A toy's motor and first gears sit in a housing split at its centre plane x = 0, and this is the right half, 50,000 a year; y runs rearward and z up from the middle of the floor plate's underside, in mm. It must hold a 130 motor (20.1 wide, 15.1 high, 25 long, front face at y = 58, front boss 6.15) on an axis at z = 27.2 and a fixed 2 × 18 gear axle at z = 14.7 from y = 49.1, clear gears up to 20.2 across, and keep a 3 mm journal at z = 4.2, y = 57 to 59, down in its open slot, whose rim is at z = 5.8. It stands on the plate at z = 2 with a fixing post at x = 15.5, y = 57, z = 8.5, is joined to the left half by 2.3 mm screws at (y, z) = (43, 15) and (71, 13.5), and, but for its fixing to that post, must stay inside x = 12, below z = 37.5, and above z = 17.5 ahead of y = 39, where crank pins pass, and above z = 12.2 from there to y = 51, where a cover lies over the drive's worms.

Splitting the housing on the shafts' plane lets motor, gears and axle be laid in from the side, and lets each half leave its mould along x. The material is ABS.

The half is 11.8 mm deep. The motor's room is 10.2 mm deep and the gears' 10.5, which leaves walls of 1.6 and 1.3 mm. Half-round seats take the motor's front boss and the axle. A bar across the gear room reaches over the journal's slot and caps it, so the bearing needs no cover of its own.

Ahead of the gears the underside steps up to z = 18.35, about 0.9 mm over the crank pins' limit. The faces in front and underneath, where the rooms break through, lean 3.2° so that the mould's halves can shut on each other; other outer faces have 0.6°.

Two ears 2 mm thick have 2.6 mm clearance holes for the joining screws. A slotted foot outside takes the screw into the plate's post.

The model, in CadQuery:

```python
"""Right gear case."""

import math
import cadquery as cq

PIN_DRAFT = 0.6
SHUT_OFF = 3.2  # the lean of an edge or a blade where the halves of a mould shut on each other
ROOT_R = 0.75
SLIP = 0.1  # on a fit that stands still
SCREW_HOLE = 2.6
LUG = 1.6
SHAFT_Z = 4.2
SHAFT_Y = (-51.3, 55.7)
CAP_FLOOR = 0.9
BEARING_TOP = 5.8
MODULE = 0.5
PINION_TEETH = 11
LARGE_TEETH = 39
SMALL_TEETH = 12
GEAR_TEETH = 30
AXLE_Z = SHAFT_Z + MODULE * (SMALL_TEETH + GEAR_TEETH) / 2
MOTOR_Z = AXLE_Z + MODULE * (PINION_TEETH + LARGE_TEETH) / 2
MOTOR_Y = 58
AXLE_Y = 49.1
CASE_HALF, CASE_ROOM, GEAR_ROOM, CASE_TOP, CASE_EAR = 11.8, 10.2, 10.5, 36.4, 2
CASE_CHIN = 18.35  # its underside below the motor, where the rear crank pins pass
CASE_SCREWS = ((43, 15), (71, 13.5))
PLATE_T = 2
CASE_POSTS = [(-15.5, 57), (15.5, 57)]
POST_TOP = 8.5


def outline(corners, plane="XY", offset=0.0):
    """A closed wire through the corners (x, y) or (x, y, radius), given counterclockwise."""
    spots = [complex(*c[:2]) for c in corners]
    wire = cq.Workplane(plane).workplane(offset=offset)
    for k, here in enumerate(spots):
        a, b = spots[k - 1] - here, spots[(k + 1) % len(spots)] - here
        a, b = a / abs(a), b / abs(b)
        half = math.acos((a * b.conjugate()).real) / 2
        radius = corners[k][2] if len(corners[k]) > 2 else 0
        reach = radius / math.tan(half)
        start, end = here + a * reach, here + b * reach
        wire = wire.lineTo(start.real, start.imag) if k else wire.moveTo(start.real, start.imag)
        if radius:
            middle = here + (a + b) / abs(a + b) * radius * (1 / math.sin(half) - 1)
            wire = wire.threePointArc((middle.real, middle.imag), (end.real, end.imag))
    return wire.close()


def inset(corners, by):
    """The same outline, moved inward."""
    spots = [complex(*c[:2]) for c in corners]
    moved = []
    for k, here in enumerate(spots):
        a, b = here - spots[k - 1], spots[(k + 1) % len(spots)] - here
        a, b = a / abs(a), b / abs(b)
        spot = here + 1j * by * (a + b) / (1 + (a.conjugate() * b).real)
        convex = (b / a).imag > 0
        moved.append((spot.real, spot.imag, *(max(r - by if convex else r + by, 0.4) for r in corners[k][2:])))
    return moved


def rectangle(x0, x1, y0, y1, radius=0):
    return [(x, y, radius) if radius else (x, y) for x, y in ((x0, y0), (x1, y0), (x1, y1), (x0, y1))]


def block(corners, x0, x1):
    """An outline (y, z) raised from x0 to x1; it narrows on the way by the draft."""
    narrowed = inset(corners, abs(x1 - x0) * math.tan(math.radians(PIN_DRAFT)))
    wires = [outline(corners, "YZ", x0).val(), outline(narrowed, "YZ", x1).val()]
    return cq.Workplane(obj=cq.Solid.makeLoft(wires, True))


def case_shape():
    """The faces that its rooms open through, in front and underneath, lean further than the others."""
    sides = []
    for x in (0, CASE_HALF):
        shut, lean = (x * math.tan(math.radians(angle)) for angle in (SHUT_OFF, PIN_DRAFT))
        front, neck, step, rear = 30.9 + shut, 47.6 + lean, 51.5 + shut, 68.2 - lean
        floor, ledge, chin, top = PLATE_T + shut, 12.3 + shut, CASE_CHIN + lean, CASE_TOP - lean
        corners = [(front, chin, 0.6), (neck, chin, ROOT_R), (neck, ledge), (step, ledge),
                   (step, floor), (rear, floor), (rear, top, 2.5), (front, top, 0.6)]
        sides.append(outline(corners, "YZ", x).val())
    return cq.Workplane(obj=cq.Solid.makeLoft(sides, True))


# Half of the case for a 130 motor (20.1 x 15.1 x 25, bosses 6.15 and 10) and the compound gear
low, high, journal = MOTOR_Z - 7.62, MOTOR_Z + 7.62, SHAFT_Y[1] + CAP_FLOOR
r, back, front, cap = ROOT_R + 0.15, MOTOR_Y - 25.15, MOTOR_Y + 0.15, 5.2
rooms = [
    ([(28, MOTOR_Z - cap, r), (back, MOTOR_Z - cap, 0.3), (back, low, r), (front, low, r),
      (front, high, r), (back, high, r), (back, MOTOR_Z + cap, 0.3), (28, MOTOR_Z + cap, r)], CASE_ROOM),
    ([(51.2, -2, r), (66.6, -2, r), (66.6, AXLE_Z - 2, r), (65.3, AXLE_Z - 2, 0.3),
      (65.3, AXLE_Z + 2, 0.3), (66.6, AXLE_Z + 2, r), (66.6, high, r), (59.7, high, r),
      (59.7, low + 0.4, 0.3), (51.2, low + 0.4, r)], GEAR_ROOM),
]
case = case_shape()
for corners, deep in rooms:
    case = case.cut(block(corners, 0, deep).faces(">X").edges().fillet(ROOT_R))

# caps the rear bearing
case = case.union(block(rectangle(journal + 0.4, journal + 4, BEARING_TOP - 0.05, BEARING_TOP + 1.6, 0.3), GEAR_ROOM, 0))
case = case.edges(
    cq.selectors.BoxSelector(
        (GEAR_ROOM - 0.1, journal + 0.3, BEARING_TOP - 0.15), (GEAR_ROOM + 0.1, journal + 4.1, BEARING_TOP + 1.7)
    )
).fillet(ROOT_R)

# seats of the motor's bosses and of the axle
for z, d, y0, y1 in (
    (MOTOR_Z, 6.15 + SLIP, 57, 61),
    (MOTOR_Z, 3, 66, 69),
    (AXLE_Z, 2.04, AXLE_Y - 0.1, AXLE_Y + 18.1),
):
    case = case.cut(cq.Workplane("XZ", origin=(0, y0, z)).circle(d / 2).extrude(y0 - y1))

# screw ears; the second box also takes in the blind end of the axle's seat
roots = (
    (0, 1.7, cq.selectors.BoxSelector((0.5, 40, CASE_CHIN - 0.03), (CASE_EAR + 0.1, 46, CASE_CHIN + 0.15))),
    (-0.9, 0, cq.selectors.BoxSelector((0.5, 67, 10), (CASE_EAR + 0.1, 68.3, 17))),
)
for (y, z), (root_y, root_z, root_edges) in zip(CASE_SCREWS, roots):
    ear = rectangle(y - 2.7 + root_y, y + 2.7, z - 2.7, z + 2.7 + root_z, 1.2)
    case = case.union(block(ear, 0, CASE_EAR))
    case = case.edges(root_edges).fillet(0.5)
    case = case.cut(cq.Workplane("YZ", origin=(0, y, z)).circle(SCREW_HOLE / 2).extrude(7))

# slotted lug on the case post
x, y = CASE_POSTS[1]
case = case.union(block(rectangle(y - 3.3, y + 3.3, POST_TOP - 0.04, POST_TOP + LUG + 0.04), CASE_HALF, x + 3))
case = case.edges(
    cq.selectors.BoxSelector(
        (CASE_HALF - 0.1, y - 3.4, POST_TOP - 0.1), (CASE_HALF + 0.1, y + 3.4, POST_TOP + LUG + 0.1)
    )
).fillet(ROOT_R)
slot = [(x - 1.3, y - 1.25, 1.2), (x + 4, y - 1.35), (x + 4, y + 1.35), (x - 1.3, y + 1.25, 1.2)]
case = case.cut(outline(slot, "XY", 5).extrude(7))

result = case
```
